Inside a plug-in aircraft wing, torque must pass from a coupling at the wing root to a foam control surface. 400 parts a year are needed.

All positions are along the hinge axis, outward from the coupling's outer face:

- Coupling: 3 mm bore, 5.5 mm deep from that face; a 1 mm cross pin at 2.0 mm inside it, upright when the control surface is level.
- Bearings: 3 mm bores from 0.2 to 10.2 mm and from 58.5 to 68.5 mm.
- Control surface: begins at 69.4 mm and is 12 mm thick at the axis, thinning to 3 mm about 46 mm behind it. It is soft foam with a groove from below, and the part is bonded in.
- Another tube occupies the axis from 89.8 mm outward.
- Torque: 0.07 N m lasting, 0.2 N m when blocked. Twist matters more than strength.
- Dew gets in.

One bent rod does the whole job: it is journal, torsion shaft and anchor. I use bright drawn stainless 304, which needs no grinding for the bearings and resists dew.

The diameter is 2.9 mm, 0.1 mm under the bores. Between pin and bend, 0.07 N m twists it by about 0.6°. A 2 mm rod would twist 4.4 times as much. At 0.2 N m the full section sees 42 MPa; the edge of the cross hole sees roughly four times that, which the steel still bears.

At 85.8 mm the rod turns aft with an 8 mm radius and reaches 24 mm from the axis. Its outer side ends at 87.3 mm, clear of the next tube. The straight leg spreads the lasting torque over the foam at no more than about 0.13 MPa. When blocked it is near 0.4 MPa, so the glue must help there. Toward the groove's open side the glue alone holds the leg.

The 1 mm cross hole lies 3 mm from the rod's end, which stops 0.5 mm short of the coupling's floor.

CAD program (build123d, mm):

```python
"""Torque rod. The origin is on the axis at the rod's inner end, 5 mm inside the coupling's outer face; x runs outward, -y aft, and the cross hole is upright, along z.
FORK_U (the coupling's inner end) and TORQUE_U count along the hinge axis from the aircraft's centre line, which puts the coupling's outer face at 96.2."""

from build123d import *

BORE_D, BUSH_PLAY = 3, 0.1  # the bores of the bearings and the coupling; the rod is so much thinner
SHAFT_D = BORE_D - BUSH_PLAY
PIN_D = 1
PIN_AT = 3
FORK_U = 80
FORK_L = 16.2
TORQUE_U, TORQUE_R, TORQUE_LEG = (FORK_U + FORK_L - 5, 182), 8, 24  # wing rod, of drawn stainless steel


def bent_path(length, radius, leg):
    """Along x for the length, then round a corner toward -y."""
    return Wire([Edge.make_line((0, 0), (length - radius, 0)), Edge.make_tangent_arc((length - radius, 0), (1, 0), (length, -radius)), Edge.make_line((length, -radius), (length, -leg))])


with BuildPart() as rod:
    with BuildSketch(Plane.YZ):
        Circle(SHAFT_D / 2)
    sweep(path=bent_path(TORQUE_U[1] - TORQUE_U[0], TORQUE_R, TORQUE_LEG))
    with Locations((PIN_AT, 0, 0)):
        Cylinder(PIN_D / 2, 2 * SHAFT_D, mode=Mode.SUBTRACT)

result = rod.part
```
